The front of the robot's body needs a closing piece below its plastic front cover. It ties the two frame sides together and takes the knocks that the cover can't.

Heights are from the floor; radii are from a vertical axis on the machine's centreline. The cover's rim hangs at 480 mm, where its inside has a radius of 663 mm; above that it leans inward by 3°. The frame sides' outer faces are 195 mm each side of the centreline. Their front edges run from 385 to 468 mm high, and will be trimmed to meet your part for welding.

Two ears, 12.7 mm thick, will be welded behind it at 25.5° each side of the centreline, from 468 mm up, to hold the cover. The site is wet and full of rubble. Quantity: 150 a year.

The cover's nose is round, so the band is too: one strip of 4.8 mm S355, laser-cut flat and then rolled to 660 mm outside. That leaves about 3 mm inside the cover's rim.

It runs from 385 mm, level with the foot of the frame sides' edges, to 492 mm. The top 12 mm stand behind the cover, so there is no open slot at the rim.

The band spans 27° each side. The ears sit at 25.5° and take up about half a degree either way, so they have full backing.

A 76 × 26 mm slot is cut in the middle, and four slanted slots of 52 × 12 mm on each side. The innermost slanted slot partly crosses the frame side's edge, so the weld has to stop and start there. The plate is thick enough to weld to the 8 mm sides without burning through.

The part in CadQuery (millimetres):

```python
"""Nose band."""

import math
import cadquery as cq

T5 = 4.76
NOSE_Z = 385
NOSE_R = 660
NOSE_TOP = 492
NOSE_HALF = 27


def polar(radius, angle):
    return radius * math.cos(math.radians(angle)), radius * math.sin(math.radians(angle))


def rolled(radius, thickness, half_angle, low, high):
    """A rolled plate about the Y axis through (0, 0, -radius), with its inside on z = 0."""
    outside = radius + thickness
    return (
        cq.Workplane("XZ", origin=(0, high, -radius))
        .moveTo(*polar(radius, 90 - half_angle))
        .threePointArc((0, radius), polar(radius, 90 + half_angle))
        .lineTo(*polar(outside, 90 + half_angle))
        .threePointArc((0, outside), polar(outside, 90 - half_angle))
        .close()
        .extrude(high - low)
    )


def make_nose_band():
    """Rolled; Y is the height. It has four vents a side and a wider slot in the middle."""
    inside = NOSE_R - T5
    band = rolled(inside, T5, NOSE_HALF, NOSE_Z, NOSE_TOP)
    for angle, length, width, lean in [(0, 76, 26, 0), *[(s * (17.5 + 2.3 * k), 52, 12, 90 - s * 20) for s in (-1, 1) for k in range(4)]]:
        vent = (
            cq.Workplane("XY", origin=(0, 435, -5))
            .slot2D(length, width, lean)
            .extrude(15)
            .rotate((0, 0, -inside), (0, 1, -inside), angle)
        )
        band = band.cut(vent)
    return band


result = make_nose_band()
```
